- Rear plate of a furnace's inner casing. A technician removes it with hand tools to change the heaters.
- Datum: chamber axis; x to the right seen from the front, z up.
- Casing rims: the plate closes on them. Their 3.5 mm tapping screws are at x ±112, z -165.5 and +166. The casing is 334 mm wide outside.
- Four live heater leads at x ±89, z ±66, each in a two-part ceramic bush, 10 mm through the plate, whose 16 mm shoulders are clamped on both faces by nuts on the lead.
- Ceramic flue, 19.8 mm, at (-35, 45), fixed in the lining.
- Thermocouple, 4.5 mm, at (50, 57), and thermal cut-out at (0, -20). Each flange has two 2.9 mm tapping screws, 12 mm either side.
- It also carries an earth stud and three cable-tie mounts.
- Free depth behind the rims: 68.5 mm. Plate at about 100 °C.
- 400 a year.

Everything that enters the chamber from behind passes this plate, yet it must come off with hand tools. So it is one sheet on four screws, 337 x 344.5 mm, laser-cut from 1.5 mm steel and coated with a heat-resisting powder.

The two upright edges are bent 20 mm to the rear. They stiffen the plate and leave its front free to lie on the casing's rims.

The hole sizes follow what each must do:
- 4.5 mm for the 3.5 mm fixing screws, so the plate can shift 0.5 mm to find their pilots.
- 22 mm for the flue, 1.1 mm clear all round, so the plate draws off over a tube that stays in the lining.
- 10.5 mm for the lead bushes, whose 16 mm shoulders still cover the edge. Their rear nuts and rear parts come off before the plate.
- 2.3 mm pilots for the sensor screws.

The earth stud and tie mounts are self-clinching and press into holes of 4 and 6.4 mm. The stud earths the plate in case a lead's ceramic breaks.

The model, in build123d:

```python
"""Casing back. The origin is the furnace's: the chamber's axis lies at z = 345, the plate's front face at y = 410."""

from build123d import *

LEFT = (-1, 0, 0)
RIGHT = (1, 0, 0)
BACK = (0, 1, 0)
ON, UNDER = (Align.CENTER, Align.CENTER, Align.MIN), (Align.CENTER, Align.CENTER, Align.MAX)
CUT, BOTH = Mode.SUBTRACT, (-1, 1)


def at(x, y, z, way):
    return Location(Plane((x, y, z), z_dir=way))


T, R = 1.5, 1.5  # thickness, inner bend radius
BEND, SEAM = T + R, 0.2
CLEAR = 4
M4 = 4
HALF = 210
AXIS_Z = 345
CORE = Pos(Z=AXIS_Z)
MOUTH = 75
END_Y = 320
LINING_X, LINING_Z, LINING_PLAY = 165, 155, 0.5  # half sizes
CASE_X, ROOF_Z = LINING_X + LINING_PLAY, LINING_Z + LINING_PLAY  # inside the casing
HEATER_T = 25
HEARTH_T = 40
REAR_T = 50
HOT_X = MOUTH + HEATER_T
HOT_Y = END_Y + HEARTH_T
CASE_Y = HOT_Y + REAR_T
CASE_LIP = 20
CASE_RIM = 17
ROW_PITCH = 33
COIL_X = HOT_X - 11
ROD_Z = 2 * ROW_PITCH
BUSH_D = 10
LEADS = [(s * COIL_X, t * ROD_Z) for s in (1, -1) for t in BOTH]
FLUE_AT = (-35, 45)
FLUE_D = 20
PROBE_AT = (50, 57)
PROBE_D = 4.5
CUTOUT_AT = (0, -20)
CASE_EARTH = at(-135, CASE_Y, 250, BACK)
MOUNT_D = 6.4
MOUNTS = ([CORE * Location(Plane((x, CASE_Y, z), RIGHT, BACK)) for x, z in ((CUTOUT_AT[0], -110), (PROBE_AT[0], -110), (PROBE_AT[0], -20))]
          + [Location(Plane((HALF - T, 77, 360), BACK, LEFT))])
BACK_SCREWS = [CORE * at(s * 112, CASE_Y + T, z, BACK) for s in BOTH for z in (-LINING_Z - 10.5, ROOF_Z + 10.5)]
PROBE, CUTOUT = [CORE * Location(Plane((x, CASE_Y + T, z), x_dir=RIGHT, z_dir=BACK)) for x, z in (PROBE_AT, CUTOUT_AT)]
SENSOR_SCREWS = [place * Pos(s * 12, 0, 1) for place in (PROBE, CUTOUT) for s in BOTH]


def block(a, b, mode=Mode.ADD):
    """A box between two corners."""
    with Locations((Vector(a) + Vector(b)) / 2):
        Box(*(abs(p - q) for p, q in zip(a, b)), mode=mode)


def holes(places, d, depth=12):
    with Locations(*places):
        Cylinder(d / 2, depth, align=UNDER, mode=CUT)


def flange(edge, width, flat, angle=90, ears=(0, 0)):
    """Bends a flange up from `edge` (on the outer face: x along it, y outward) and returns its far edge."""
    axis = edge * Pos(Z=BEND)
    revolve(Face.make_rect(width, T, Plane(edge * Pos(Z=T / 2) * Rot(X=90))), axis.x_axis, angle)
    root = axis * Rot(X=angle) * Pos(Z=-BEND)
    with Locations(root * Pos((ears[1] - ears[0]) / 2, flat / 2)):
        Box(width + sum(ears), flat, T, align=ON)
    return root * Pos(Y=flat)


def pan(a, b, inward, legs):
    """A sheet whose outer face lies between two corners, with flanges {edge: height}; later ones cover the ends of earlier ones."""
    inward, middle, size = Vector(inward), (Vector(a) + Vector(b)) / 2, Vector(b) - Vector(a)
    for way in legs:
        middle, size = middle - Vector(way) * BEND / 2, size - Vector([abs(v) for v in way]) * BEND
    block(middle - size / 2, middle + size / 2 + inward * T)
    ends = {}
    for way, height in legs.items():
        along = Vector(way).cross(inward)
        ears = [BEND if side in ends else R - SEAM if side in legs else 0 for side in (tuple(-along), tuple(along))]
        edge = Location(Plane(middle + Vector(way) * abs(size.dot(Vector(way))) / 2, along, inward))
        ends[way] = flange(edge, abs(size.dot(along)), height - BEND, ears=ears)
    return ends


low, high = AXIS_Z - LINING_Z - CASE_RIM, AXIS_Z + ROOF_Z + CASE_RIM
with BuildPart() as back:
    pan((-CASE_X - BEND, CASE_Y, low), (CASE_X + BEND, CASE_Y, high), BACK, {LEFT: CASE_LIP, RIGHT: CASE_LIP})
    for places, d in ((LEADS, BUSH_D + 0.5), ([FLUE_AT], FLUE_D + 2), ([PROBE_AT], PROBE_D + 2)):
        holes([CORE * at(x, CASE_Y + T, z, BACK) for x, z in places], d)
    holes(BACK_SCREWS, CLEAR + 0.5)
    holes(SENSOR_SCREWS, 2.3)
    holes([p * Pos(Z=T) for p in MOUNTS], MOUNT_D)
    holes([CASE_EARTH * Pos(Z=T)], M4)

result = back.part
```
